At the far end of a belt axis, this wheel turns the belt back toward the motor.
- Belt: HTD 3M, 15 wide, teeth inward. It comes from a 20-tooth pulley of 19.1 pitch diameter, and both strands should run parallel. The tooth tips lie 1.53 inside the pitch line.
- It runs on two 685 ball bearings (5 x 11 x 5) on a fixed axle, with a 2 mm spacer between their inner rings.
- The belt's middle is the datum. A fixed plate lies 9.85 below it.
- Belt pull 70 N, briefly 100 N; 500 rpm, reversing often.
- The belt must not wander off, and the wheel must not creep along its bearings.
- 1200 a year, three to a machine; indoors.

Parallel strands fix the running diameter: 19.1 - 2 x 1.53 = 16 mm. The belt's tooth tips run on a smooth track, so no teeth need cutting.

The track is 16 wide for the 15 mm belt, between flanges 22 across and 1.2 thick. The whole wheel is 18.4 long and clears the plate by 0.65 mm.

I turn it from 6061 bar, which keeps the reversing mass low. Under the belt, 2.5 mm of wall remains over the bearings, and each bearing carries at most about 50 N.

A bearing seat is bored from each end, 0.01 under size for a light press. Between the seats stays a lip 2 mm wide, as wide as the spacer. The outer rings stop against it from both sides, so the wheel is located both ways without circlips. Small lead-ins start the bearings straight.

CAD program (OpenSCAD, mm):

```openscad
// Idler. The lip between its two bearings locates it both ways.

$fn = 96;

LEAD_IN = 0.5;
PULLEY_FLANGE = 1.2;
IDLER_D = 16;
IDLER_FLANGE_D = 22;
IDLER_LIP_D = 9.6;
IDLER_LIP = 2;
IDLER_TRACK = 16;
BEARING_D = 11;

// A solid of revolution about z, from corners [diameter, z].
module turned(profile) {
    rotate_extrude()
        polygon([for (p = profile) [p[0] / 2, p[1]]]);
}

inner = IDLER_TRACK / 2;
outer = IDLER_TRACK / 2 + PULLEY_FLANGE;
seat = BEARING_D - 0.01;

half = [
    [IDLER_D, inner],
    [IDLER_FLANGE_D, inner],
    [IDLER_FLANGE_D, outer],
    [seat + 1, outer],
    [seat, outer - LEAD_IN],
    [seat, IDLER_LIP / 2],
    [IDLER_LIP_D, IDLER_LIP / 2],
];

turned(concat(half, [for (i = [len(half) - 1 : -1 : 0]) [half[i][0], -half[i][1]]]));
```
